This rod carries the thumb's push down the back of a pipette to the collar that strips the tip. It slides 12 mm. Heights are from its lower end.

- Collar: its shelf takes the push at 0. Two sprung fingers, 3.2 mm apart, have ramped noses 2.1 mm apart at 5.65 to 5.95. They must hold the rod, yet let go when the collar is pulled down by hand with 20 to 30 N.
- Guides: 3.25 mm holes at 9 to 12 and 44 to 46.
- Top stop: a DIN 6799 clip, size 1.9 and 0.5 mm thick, meets the underside of the lower guide at 9.
- Pusher: plastic, with a flared, blind 2.42 mm hole from 95.5 to 103. It must not come off.
- Return spring: 3.7 mm inside, between the upper guide and the pusher.

The rod goes in from below through both guides. It carries up to 45 N, and is steamed at 121 °C. 20,000 a year.

Forty-five newtons on a long thin rod, with close guides and steam, points to 303 stainless. Bright bar of 3 mm fits the guides as bought, so only the ends are turned. The rod is 103 mm long and is passivated.

The latch groove is 2 mm in diameter and runs from 5.2 to 7.2. Its lower wall is a 45° ramp, so a firm pull on the collar spreads the fingers and frees it. The rod's end is chamfered to open them again on refitting.

The clip's groove, 1.9 mm in diameter, starts at 8.5 and puts the clip's upper face at 9. This is the weakest section: 45 N over 2.8 mm² is 16 MPa.

The top 7.5 mm is turned down to 2.5 mm and knurled for the pusher. Turned down like this, the knurl passes through the guides without scraping them. The rod's end rests on the floor of the pusher's hole and takes the thumb's push, so the knurl only has to resist pull.

CAD program (FreeCAD, mm):

```python
"""Ejector rod. Grooves for the collar's latch and for the clip. The shank for the pusher is turned down, so that its knurl passes the guides."""

import FreeCAD as App
import Part
from FreeCAD import Vector

SHOULDER_H = 106.5
FLANGE_H = 27
ROD_GRIP = 7.5
EJECT = 12
PUSHER_L = 19
SPRING_POCKET = 14
EJECTOR_D = 3
SHANK_D = 2.5
SKIRT_H = 18
LATCH_AT = 5.2
LATCH_D = 2
LATCH_L = 2
CLIP_D = 1.9
CLIP_T = 0.5
PAD_H = SHOULDER_H + EJECT
EJECTOR_SEAT_H = PAD_H - PUSHER_L + SPRING_POCKET
EJECTOR_L = EJECTOR_SEAT_H + ROD_GRIP - SKIRT_H
CLIP_AT = FLANGE_H - CLIP_T - SKIRT_H
LATCH_RAMP = (EJECTOR_D - LATCH_D) / 2


def outline(*points):
    """A closed outline on XZ; it is the half section (r, z) of a round piece."""
    corners = [Vector(x, 0, z) for x, z in points]
    return Part.Face(Part.makePolygon(corners + corners[:1]))


def groove(r, start, d, long):
    """The corners of a square groove in a rod's half section."""
    return (r, start), (d / 2, start), (d / 2, start + long), (r, start + long)


r, shank = EJECTOR_D / 2, EJECTOR_L - ROD_GRIP
latch = [(r, LATCH_AT), (LATCH_D / 2, LATCH_AT + LATCH_RAMP), (LATCH_D / 2, LATCH_AT + LATCH_L), (r, LATCH_AT + LATCH_L)]
section = outline((0, 0), (r - 0.3, 0), (r, 0.6), *latch, *groove(r, CLIP_AT, CLIP_D, CLIP_T + 0.05),
                  (r, shank - 0.5), (SHANK_D / 2, shank), (SHANK_D / 2, EJECTOR_L - 0.3),
                  (SHANK_D / 2 - 0.3, EJECTOR_L), (0, EJECTOR_L))

result = section.revolve(Vector(0, 0, 0), Vector(0, 0, 1), 360)
Part.show(result)
```
